We need 4,000 spindles a year for an optical encoder that a motor shaft drives at up to 3000 rpm. Measured rearward from the front bearing's front face, two ball bearings (8 mm bore, 19 mm outside, inner rings 11.5 mm over) stand at 0 to 6 and 7 to 13 mm with a spacer ring between; behind them a hub with an 8.01 mm bore, its floor at 17.5 mm, carries the code disc and is drawn up by an M3 screw that reaches to 12 mm. In front, a floating coupling piece 16 mm in diameter ends at -2.5 mm and offers a slot 5.00 mm wide and 5.5 mm deep that must be gripped without play; it may push sideways with about 65 N.

Everything that must run true is cut in one chucking: the journal, its shoulder and the thread. Stainless 303 turns cleanly and needs no coating, which would spoil a bearing fit.

The journal is 7.99 mm, so the bearings slide on by hand. It ends at 17.2 mm, 0.3 mm short of the hub's floor, so the screw clamps both inner rings and the spacer between hub and shoulder before the hub can bottom. The shoulder is 10.5 mm and touches only the inner ring; the larger head starts 0.5 mm further forward and clears the outer one.

The head is 15 mm across and carries the driving tongue, milled 5.08 mm wide. That is 0.08 mm over the slot, so the coupling is sprung onto it and has no play. The tongue is 3 mm high with lead-ins on both flanks, and its root stays 0.4 mm clear of the coupling's end. The M3 thread is blind and 7 mm long, enough for the screw's 5.2 mm.

CAD program (CadQuery, mm):

```python
"""Encoder spindle."""

import math
import cadquery as cq

LEAD_IN = 0.5
PITCH = {3: 0.5, 4: 0.7, 5: 0.8, 10: 1.25}
FRAME_AT, FRAME_L = 15, 113
REAR_AT = FRAME_AT + FRAME_L
REAR_L = 32
ENCODER_AT = REAR_AT + REAR_L
BASE_SCREW = 3
SMALL_BEARING, SMALL_BEARING_Z = (8, 19, 6), 8.5  # 698
CROSS_AT = 158
CROSS_D = 16
CROSS_L = 8
CROSS_FLOAT = 0.4
TONGUE_W, TONGUE_H, TONGUE_GRIP = 5, 3, 0.08  # the coupling (CROSS below and above) is sprung over the tongue and loses under 0.01 of this grip at 110 C, so it has no play
SPINDLE_HEAD_D, SPINDLE_SHOULDER_D, SPINDLE_L, SPINDLE_PLAY, SPINDLE_THREAD_L = 15, 10.5, 17.2, 0.01, 7
SPINDLE_HEAD_L = ENCODER_AT + SMALL_BEARING_Z - (CROSS_AT + CROSS_L + CROSS_FLOAT)


def slope(degrees):
    return math.tan(math.radians(degrees))


def turned(points):
    """Half a section (r, z), revolved about z."""
    return cq.Workplane("XZ").polyline(points).close().revolve(360, (0, 0), (0, 1))


def within(profile):
    """All between a profile and the axis."""
    return turned([(0, profile[0][1]), *profile, (0, profile[-1][1])])


def tap_drill_depth(d, thread):
    return thread + 3 * PITCH[d]


def blind_thread(d, length):
    """A tapped hole down from z = 0, with its drill's run-out and point."""
    core, depth = (d - PITCH[d]) / 2, tap_drill_depth(d, length)
    return turned([(0, 0), (d / 2, 0), (d / 2, -length), (core, -length), (core, -depth), (0, -depth - core * slope(20))])


def tongue_flanks(z):
    """What is cut from a round end facing down at z to leave a tongue along x, with a lead-in on each flank."""
    half = (TONGUE_W + TONGUE_GRIP) / 2
    corners = [(half - LEAD_IN, 0), (half, LEAD_IN), (half, TONGUE_H), (CROSS_D, TONGUE_H), (CROSS_D, 0)]
    flank = cq.Workplane("YZ", origin=(0, 0, z)).polyline(corners).close().extrude(CROSS_D, both=True)
    return flank.union(flank.mirror("XZ"))


SPINDLE_D = SMALL_BEARING[0] - SPINDLE_PLAY
SPINDLE_PROFILE = [(SPINDLE_HEAD_D / 2, -SPINDLE_HEAD_L - TONGUE_H), (SPINDLE_HEAD_D / 2, -LEAD_IN), (SPINDLE_SHOULDER_D / 2, -LEAD_IN), (SPINDLE_SHOULDER_D / 2, 0),
                   (SPINDLE_D / 2, 0), (SPINDLE_D / 2, SPINDLE_L - 0.3), (SPINDLE_D / 2 - 0.3, SPINDLE_L)]

result = (
    within(SPINDLE_PROFILE)
    .cut(tongue_flanks(SPINDLE_PROFILE[0][1]))
    .cut(blind_thread(BASE_SCREW, SPINDLE_THREAD_L).translate((0, 0, SPINDLE_L)))
)
```
